This piece forms one pitch of an endless drag chain that ploughs hot clinker along a trough. Its front end hinges on the pin of the piece ahead; its rear end carries its own pin and straddles the next front end.

- Taut pitch: 228.6 mm. Pins: 31.75 mm, 45 HRC.
- Own pin: 382 mm under a head 45 mm across, 15 mm thick, with flats 35 mm apart and a neck radius of 0.6 mm. A keeper crosses it 367.1 mm from the head. The keeper is 10.2 mm wide along the pin and reaches 20 mm above and 24 mm below its axis; it is driven in vertically.
- Allow the pin 1 to 3 mm of end float and less than 3 degrees of turn each way. Shield both its ends from the trough's walls.
- Sprocket: eight teeth, 152 mm wide, seat radius 31.75 mm.
- Trough: 450 mm wide; sweep at least 350 mm.
- Pull: 156 kN, also when the joint has worn in.
- Dry, abrasive, up to 250 °C.
- 6,000 a year.

Hinging on copies of itself makes this an offset link: a 270 mm barrel in front and bosses 276 mm apart behind. I sand cast it in 42CrMo4, split at mid-height with 1 degree of draft, and harden it to 45 HRC against wear.

The sprocket's seat gives the barrel a round back and a height of 63.5 mm. Its front is scooped to push clinker. The sidebars are 26 mm thick, 49 MPa in plain tension; the outward swing adds several times that in bending.

The front bore is 33 mm, relieved to 38 mm in the middle. Worn in, the pull then stays on the end lands, near the bosses, and bends the pin less. The boss holes are 32 mm. With both plays taken up, centres at 227.85 mm give the taut pitch.

The boss faces stand 360 mm apart, which leaves 2 mm of float. Outside them, 36 mm slots between wing and lug hold the head's flats to about 2 degrees and leave the keeper open from above. The guards reach 406 mm.

CAD program (CadQuery, mm):

```python
"""Link."""

from math import radians, sqrt, tan
import cadquery as cq

PITCH = 228.6  # of the taut chain
HEIGHT = 63.5
BARREL = 270
GAP = 276
WIDTH = 406  # over wings and lugs
WALL = 26
BOSS = 42
BEND_ANGLE, BEND_R = 27, 120  # the sidebar's S, at half pitch
NOSE, LIP, SCOOP_R = 45, 3, 42
WING, WING_R, WING_TIP_R = 13, 16, 4
SLOT, SLOT_R = 36, 1.5  # between wing and lug, for the pin's head or the keeper
BLEND_R = 10  # barrel into sidebar
EDGE_R, RIM_R = 3, 1  # long edges; the scoop's rim
PANEL_L, PANEL_W, PANEL_DEPTH, PANEL_R, PANEL_AT = 126, 24, 5, 2, -17.5
BARREL_BORE = 33  # turns on the 1.25 in pin of the link ahead
BOSS_BORE = 32  # close, so that the bosses hold the loaded pin's ends square and still
BOSS_CHAMFER = 0.75  # clears the pin's neck
RELIEF_D, RELIEF_L, RELIEF_ANGLE = 38, 140, 30  # keeps the pull near the bosses as the joint wears in
DRAFT, PANEL_DRAFT = 1, 5
PIN_D = 31.75
CENTRES = PITCH - (BARREL_BORE - PIN_D) / 2 - (BOSS_BORE - PIN_D) / 2  # the pull takes up the play in both bores
ROUND = HEIGHT / 2
INSIDE = BARREL / 2 - WALL
SCOOP_AT = -NOSE - sqrt(SCOOP_R**2 - (ROUND - LIP) ** 2)
SEAT = GAP / 2 + BOSS


def make_sidebar():
    """The right sidebar, with boss, wing and lug still in one block."""
    run = (GAP / 2 - INSIDE) / tan(radians(BEND_ANGLE))
    inner_bend = [(INSIDE, (CENTRES - run) / 2), (GAP / 2, (CENTRES + run) / 2)]
    outer_bend = [(x + WALL, y - WALL * tan(radians(BEND_ANGLE / 2))) for x, y in inner_bend]
    wing, end = CENTRES - SLOT / 2 - WING, CENTRES + HEIGHT
    wing_root, wing_tip = (GAP / 2 + WALL, wing), (WIDTH / 2, wing)
    points = [(INSIDE, -HEIGHT), (BARREL / 2, -HEIGHT), *outer_bend, wing_root, wing_tip,
              (WIDTH / 2, end), (GAP / 2, end), *inner_bend[::-1]]
    plan = cq.Sketch().face(cq.Wire.makePolygon([cq.Vector(x, y, 0) for x, y in points], close=True))
    for corners, radius in ((inner_bend + outer_bend, BEND_R), ([wing_root], WING_R), ([wing_tip], WING_TIP_R)):
        for x, y in corners:
            plan = plan.vertices(cq.selectors.NearestToPointSelector((x, y, 0))).fillet(radius).reset()
    side_view = cq.Workplane("YZ").slot2D(2 * CENTRES + HEIGHT, HEIGHT).extrude(WIDTH)
    return (
        cq.Workplane("XY")
        .placeSketch(plan)
        .extrude(ROUND + EDGE_R, taper=DRAFT)
        .mirror("XY", union=True)
        .intersect(side_view)
        .faces("|Z or %CYLINDER")
        .edges("not |X")
        .fillet(EDGE_R)
    )


def make_blend():
    """The fillet between the barrel's back and the right sidebar; it runs out toward both sliding faces."""
    wall = INSIDE + ROUND * tan(radians(DRAFT))
    wedge = (
        cq.Workplane("XZ")
        .polyline([(wall - ROUND + EDGE_R, 0), (wall + EDGE_R, -ROUND), (wall + EDGE_R, ROUND)])
        .close()
        .extrude(-HEIGHT)
    )
    return (
        cq.Workplane("XY")
        .moveTo(wall - BLEND_R, 0)
        .lineTo(wall + EDGE_R / 2, 0)
        .lineTo(wall + EDGE_R / 2, ROUND + BLEND_R)
        .lineTo(wall, ROUND + BLEND_R)
        .threePointArc(
            (wall - BLEND_R + BLEND_R * sqrt(0.5), ROUND + BLEND_R - BLEND_R * sqrt(0.5)),
            (wall - BLEND_R, ROUND),
        )
        .close()
        .revolve(360, (0, 0, 0), (1, 0, 0))
        .intersect(wedge)
    )


def make_body():
    """The link without its holes."""
    body = make_sidebar().union(make_blend()).mirror("YZ", union=True)

    # Barrel: round at the back for the sprocket, hollow in front to push the clinker
    half = INSIDE + WALL / 2
    barrel = cq.Workplane("YZ", origin=(-half, -ROUND, 0)).slot2D(2 * HEIGHT, HEIGHT).extrude(2 * half)
    front = cq.Workplane("XY", origin=(0, -NOSE - HEIGHT / 2, 0)).box(2 * BARREL, HEIGHT, 2 * HEIGHT)
    scoop = cq.Workplane("YZ", origin=(-BARREL, SCOOP_AT, 0)).circle(SCOOP_R).extrude(2 * BARREL)
    body = (
        body.union(barrel)
        .cut(front.union(scoop))
        .edges()
        .filter(lambda edge: edge.BoundingBox().ymax < -ROUND)
        .fillet(RIM_R)
    )

    # Name panel
    panel = (
        cq.Workplane("XY", origin=(0, PANEL_AT, ROUND))
        .slot2D(PANEL_L, PANEL_W)
        .extrude(-PANEL_DEPTH, taper=PANEL_DRAFT)
        .faces("<Z")
        .edges()
        .fillet(PANEL_R)
    )
    body = body.cut(panel)

    # Slots between wings and lugs
    slot = (
        cq.Workplane("XY", origin=(SEAT + BOSS / 2, CENTRES, 0))
        .box(BOSS, SLOT, 2 * HEIGHT)
        .edges("|Z")
        .fillet(SLOT_R)
    )
    return body.cut(slot).cut(slot.mirror("YZ")).faces("|X").edges("|Y").fillet(SLOT_R)


def make_bore():
    """The barrel's bore, running out past both ends: two lands and the relief between them."""
    radius, relief = BARREL_BORE / 2, RELIEF_D / 2
    land = RELIEF_L / 2 + (relief - radius) / tan(radians(RELIEF_ANGLE))
    half = [(SEAT, 0), (SEAT, radius), (land, radius), (RELIEF_L / 2, relief)]
    return (
        cq.Workplane("XY")
        .polyline(half + [(-x, y) for x, y in half[::-1]])
        .close()
        .revolve(360, (0, 0, 0), (1, 0, 0))
    )


link = make_body().cut(make_bore())
for plane, side in (("YZ", 1), ("ZY", -1)):
    link = link.copyWorkplane(
        cq.Workplane(plane, origin=(side * (SEAT + BOSS_CHAMFER), CENTRES, 0))
    ).cskHole(BOSS_BORE, BOSS_BORE + 4 * BOSS_CHAMFER, 90, depth=BOSS + 2)

result = link
```
